Background: a round plastic cap covers the end of a motor on a robot's shoulder and needs a seal against coolant.

What it must suit, from the cap's centre:
- The cap's rim is 155 mm across with a 2.5 mm wall. Six pads, 14 mm wide, reach inward round its screws to a radius of 62 mm.
- The screws are M4, evenly spaced on a 138 mm circle.
- The shoulder's face is flat and milled, from 62 to 77.5 mm radius.
- Under the outer edge of one pad the moulding leaves a stub 6 mm wide. It reaches 1.8 mm inward and stands down 0.5 mm at most.
- Fitters will lay the seal in any of six positions, either way up.
- Splash with oil and cutting fluid.
- 800 pieces a year.

The stub decides the shape. It would hold the cap off a plain ring, so the rubber needs a notch there; and as nobody will look for the right position, all six pads get one. The gasket then fits however it is laid.

Each notch is 8 mm wide and 2.8 mm deep, 1 mm more than the stub on each side and at its end. About 3.4 mm of rubber is left between notch and screw hole. The seal doesn't depend on that strip: it passes inside the screws, where the pads are still 4.7 mm wide.

Otherwise the outline is the cap's own rim, so nothing shows outside or hangs inward. The sheet is 1 mm nitrile, which bears oil and is thicker than the stub is high even when squeezed to 0.85 mm. It is cut by laser.

The model, in CadQuery:

```python
"""J2 cap gasket."""

import math
import cadquery as cq

CLEAR = 4.5  # M4
HEAD = 7  # ISO 4762, class 12.9: M4 head
SHELL, PAD_R = 2.5, 1  # moulded covers: wall, and the round beside a screw head
GATE_WIDTH, GATE_LAND, GATE_ROOM = 6, 1.8, 1  # under the edge of a cover's screw pad; room: round its stub, in the gasket
GASKET = 1
BARREL_R = 77.5
J2_CAP_PCD = 138
J2_CAP_SCREWS = 6
FIRST_SCREW = -10  # degrees

rim_r = BARREL_R - SHELL
pad_r = HEAD / 2 + PAD_R + SHELL

# One screw pad, with x pointing outward; its outer end lies within the rim
pad = (
    cq.Workplane("XY")
    .box(2 * pad_r, 2 * pad_r, GASKET, centered=(True, True, False))
    .edges("|Z and <X")
    .fillet(pad_r - 0.5)
)
pads = (
    cq.Workplane("XY")
    .polarArray(J2_CAP_PCD / 2, 0, 360, J2_CAP_SCREWS)
    .eachpoint(lambda loc: pad.val().moved(loc))
)

# Room for the gate's stub, placed where a pad runs out through the rim
notch = (
    cq.Workplane("XY")
    .box(10, GATE_WIDTH + 2 * GATE_ROOM, GASKET, centered=(True, True, False))
    .edges("|Z")
    .fillet(2)
    .translate((5 - GATE_LAND - GATE_ROOM, 0, 0))
)
notches = (
    cq.Workplane("XY")
    .polarArray(BARREL_R, 0, 360, J2_CAP_SCREWS)
    .eachpoint(lambda loc: notch.val().moved(loc))
)

gasket = cq.Workplane("XY").circle(BARREL_R).circle(rim_r).extrude(GASKET).union(pads)

# Round the corners between the pads and the rim
gasket = (
    gasket.edges("|Z")
    .filter(lambda e: abs(math.hypot(e.Center().x, e.Center().y) - rim_r) < 0.01)
    .fillet(SHELL / 2)
)

holes = (
    cq.Workplane("XY")
    .polarArray(J2_CAP_PCD / 2, 0, 360, J2_CAP_SCREWS)
    .circle(CLEAR / 2)
    .extrude(GASKET)
)

result = gasket.cut(holes).cut(notches).rotate((0, 0, 0), (0, 0, 1), FIRST_SCREW)
```
